Two of these levers, one each side of a gripper's axis, turn the pull of a piston into the closing of two fingers. From the pivot, a 2.48 mm shaft in a slot 6.4 mm wide, a 2 mm roller lies 7.5 mm to the side and moves 2.5 mm forward and back from the middle of its stroke; both levers share it inside a rod slot 2.8 mm wide, entering from opposite sides. The finger is driven 2.3 mm sideways each way through a round 2.5 mm pocket, open from 6.1 to 9.2 mm ahead of the pivot and reached through a window 3 mm high; the force there is up to 18 N, at 120 cycles a minute, and 6,000 levers are made a year.

The roller's stroke swings the lever by atan(2.5 / 7.5) = 18.4 degrees each way. For 2.3 mm at the finger, the tip arm is 2.3 / sin 18.4° = 7.27 mm.

The lever is investment cast in 420 to save milling. Fork and hole are machined, then it is hardened and ground where it bears.

The tip is a 2.48 mm ball, with 0.02 mm of play. The arm tapers to a 1.5 mm neck; its weakest section, 1.7 mm thick and 2 mm from the ball's centre, sees 18 x 2 / 0.49 = 73 MPa. The fork is open-ended because the roller's distance grows from 7.5 to 7.9 mm at the ends of the swing.

Beyond 5.2 mm the fork is 1.1 mm thick, so the second lever, the same piece turned over, passes with 0.2 mm to spare. The 6.2 mm hub floats 0.2 mm in its slot, so the ball finds the pocket's height.

The model, in CadQuery:

```python
"""Lever."""

from math import atan, degrees, radians, sin
import cadquery as cq

GAP_OPEN, GAP_CLOSED = 20.2, 11  # rated 19.2 +2.2 and 11.2 -0.4
STROKE = (GAP_OPEN - GAP_CLOSED) / 2  # of each finger
PISTON_STROKE = 5
PIVOT_Y = 7.5
LEAD_IN = 0.3
SWING = degrees(atan(PISTON_STROKE / 2 / PIVOT_Y))  # to each side
TIP_REACH = STROKE / 2 / sin(radians(SWING))
HUB_D, HUB_W, HUB_BORE = 5, 6.2, 2.53  # the hub floats on its shaft, so that the tip finds its pocket's height
TIP_D, TIP_FLAT, NECK_D, ARM_ROOT_D = 2.48, 1, 1.5, 3.2
FORK_L, FORK_W, FORK_R, FORK_T = 8.5, 4.2, 0.5, 2.4
LAP_FROM, LAP_Z = 5.2, 0.1  # the two forks overlap by a half lap
FORK_SLOT_W, FORK_SLOT_FROM = 2.03, 7.2


def lever_blank(stock=0.0):
    """Hub, ball-tipped arm toward -x and the fork's arm toward -y, with stock on the ball and the hub's faces."""
    hub = (
        cq.Workplane("XY")
        .circle(HUB_D / 2)
        .extrude(HUB_W / 2 + stock, both=True)
        .edges("%CIRCLE")
        .chamfer(LEAD_IN + stock)
    )
    arm = (
        cq.Workplane("XY")
        .polyline([
            (0, 0),
            (0, ARM_ROOT_D / 2),
            (-TIP_REACH + TIP_D / 2, NECK_D / 2),
            (-TIP_REACH, NECK_D / 2),
            (-TIP_REACH, 0),
        ])
        .close()
        .revolve(360, (0, 0), (1, 0))
    )
    ball = cq.Workplane("YZ", origin=(-TIP_REACH, 0, 0)).sphere(TIP_D / 2 + stock)
    beyond_flat = (
        cq.Workplane("YZ", origin=(-TIP_REACH - TIP_FLAT, 0, 0))
        .rect(2 * TIP_D, 2 * TIP_D)
        .extrude(-TIP_D)
    )
    fork = (
        cq.Workplane("XY")
        .box(FORK_W, FORK_L, FORK_T)
        .translate((0, -FORK_L / 2, 0))
        .edges("|Z and <Y")
        .fillet(FORK_R)
    )
    return hub.union(arm).union(ball).cut(beyond_flat).union(fork)


lap = (
    cq.Workplane("XY")
    .box(2 * FORK_W, FORK_L, FORK_T, centered=(True, False, False))
    .translate((0, -LAP_FROM - FORK_L, LAP_Z - FORK_T))
)
fork_end = cq.Workplane("XY", origin=(0, -FORK_L, 0))
slot = fork_end.slot2D(2 * (FORK_L - FORK_SLOT_FROM) + FORK_SLOT_W, FORK_SLOT_W, 90).extrude(FORK_T)
slot_mouth = fork_end.polygon(4, FORK_SLOT_W + 2 * LEAD_IN).extrude(FORK_T)

lever = (
    lever_blank()
    .cut(lap)
    .cut(slot)
    .cut(slot_mouth)
    .faces(">Z")
    .workplane(origin=(0, 0, 0))
    .hole(HUB_BORE)
    .faces("<Z or >Z")
    .edges(cq.selectors.RadiusNthSelector(0))
    .chamfer(LEAD_IN)
)

result = lever
```
